- Covers the lift gear of a pallet truck, between the front hood and the load, and carries the controls.
- Datum: floor, centre line, and front face of a 10 mm bulkhead.
- Bulkhead edge: 366 mm either side, upright to 308 high, then leaning in 23° to a top at 656, with radii of 148 mm at the shoulders and 43 mm at the top corners. M5 threads in it, 5 mm back, at 60, 240 and 480 high on each side.
- The hood's rear edge ends 2 mm ahead of the bulkhead.
- The lifting back plate's rear face is 118 mm back and must be covered. Pallets stop at 143 mm.
- A 2 mm rear panel is welded into the cowl, flush with its rear edge and 4 mm behind the lifting plate. It closes the back but for an opening for the forks, 566 mm wide and up to 350 high.
- Mast foot: 224 x 80 mm, centred 56 mm back, standing through the top. The mast stays on during service.
- Stop buttons (22 mm) on both slants, 53 back, 588 high. Left side, seen from the front: charging socket (22 mm) at 53 back, 240 high; main switch (54 mm neck) at 68 back, 410 high. Two M8 aerials on top, 142 either side, 82 back.
- Ground clearance at least 20 mm; 400 a year.

The bulkhead already has the right outline, so the cowl is one strip of 2 mm DC01 wrapped over it. It is laser-cut flat with every opening, then rolled to the arch.

- It runs from 4 mm ahead of the bulkhead's front face to 124 mm behind. The front covers the hood's seam by 2 mm, and the rear reaches 6 mm past the lifting plate.
- The shoulders have a 150 mm radius and the top corners 45 mm. The feet end 25 mm above the floor.
- Six 5.5 mm holes take M5 screws into the bulkhead's edge.
- Button and socket holes are 22.5 mm, the main switch's 54.5 mm, the aerials' 10 mm.
- The mast opening is 226 x 82 mm, 1 mm clear of the foot all round. With the leads unplugged and the aerials unscrewed, the cowl can slide up the mast for access.

The bare edges at front, rear and feet are broken before powder coating, since hands meet them.

The part in CadQuery (millimetres):

```python
"""Cowl. The floor is z = 0 and the bulkhead's front face y = 172; y runs to the rear, and left is -x, seen from the front."""

import math
import cadquery as cq

sin, cos, tan = (lambda angle, f=f: f(math.radians(angle)) for f in (math.sin, math.cos, math.tan))
SIDES = (1, -1)


def both(points):
    """Points on the right, then their twins on the left."""
    return [(side * p[0], *p[1:]) for side in SIDES for p in points]


def symmetric(points):
    """A right half, continued back down the left."""
    return [*points, *[(-p[0], *p[1:]) for p in points[::-1]]]


CLEAR = {3: 3.4, 4: 4.5, 5: 5.5, 6: 6.6, 8: 9, 10: 11, 12: 13.5}
SHEET = 2
PLATE = 10
WALL_Y = 172
REAR_Y = 296
GROUND_GAP = 25
LEAN = 23
COWL_HALF, COWL_Y, TOP_Z, SHOULDER_Z, SHOULDER_R, TOP_R = 368, 168, 658, 308, 150, 45
STOP_Y, STOP_Z, CHARGE_Z = 225, 588, 240
MAIN_SWITCH, MAIN_SWITCH_D = (240, 410), 54  # sunk into the cowl's left slant
AERIALS = both([(142, 254)])
LIFT_Y = 228
MAST_FOOT = (224, 80)


def arch(inset):
    """The body as a solid block, its sides and top moved in by inset."""
    shoulder = COWL_HALF - (TOP_Z - SHOULDER_Z) * tan(LEAN)
    points = symmetric([
        (COWL_HALF - inset, GROUND_GAP),
        (COWL_HALF - inset, SHOULDER_Z - inset * tan(LEAN / 2)),
        (shoulder - inset * tan((90 - LEAN) / 2), TOP_Z - inset),
    ])
    return (
        cq.Workplane("XZ", origin=(0, COWL_Y, 0))
        .polyline(points).close()
        .extrude(COWL_Y - REAR_Y)
        .edges("|Y and >>Z[-3]").fillet(SHOULDER_R - inset)
        .edges("|Y and >Z").fillet(TOP_R - inset)
    )


def slant_drill(side, y, z, diameter):
    """A drill through one of the cowl's slanted sides."""
    x = COWL_HALF - (z - SHOULDER_Z) * tan(LEAN)
    plane = cq.Plane(origin=(side * x, y, z), xDir=(0, 1, 0), normal=(side * cos(LEAN), 0, sin(LEAN)))
    return cq.Workplane(plane).circle(diameter / 2).extrude(2 * SHEET, both=True)


cowl = arch(0).cut(arch(SHEET))

# screws into the bulkhead's edge
screw_y = WALL_Y + PLATE / 2
cowl = cowl.cut(
    cq.Workplane("YZ")
    .pushPoints([(screw_y, 60), (screw_y, 240)])
    .circle(CLEAR[5] / 2)
    .extrude(COWL_HALF + SHEET, both=True)
)
for side in SIDES:
    cowl = cowl.cut(slant_drill(side, screw_y, 480, CLEAR[5]))
    cowl = cowl.cut(slant_drill(side, STOP_Y, STOP_Z, 22.5))  # IEC 60947 panel hole

# charging socket
cowl = cowl.cut(
    cq.Workplane("YZ", origin=(-COWL_HALF, STOP_Y, CHARGE_Z))
    .circle(22.5 / 2)
    .extrude(2 * SHEET, both=True)
)
cowl = cowl.cut(slant_drill(-1, *MAIN_SWITCH, MAIN_SWITCH_D + 0.5))

# round the mast's foot: with its leads unplugged, the cowl slides up the mast
cowl = cowl.cut(
    cq.Workplane("XY", origin=(0, LIFT_Y, TOP_Z))
    .rect(MAST_FOOT[0] + 2, MAST_FOOT[1] + 2)
    .extrude(-SHEET)
    .edges("|Z").fillet(9)
)
cowl = cowl.cut(
    cq.Workplane("XY", origin=(0, 0, TOP_Z))
    .pushPoints(AERIALS)
    .circle(10 / 2)
    .extrude(2 * SHEET, both=True)
)

result = cowl
```
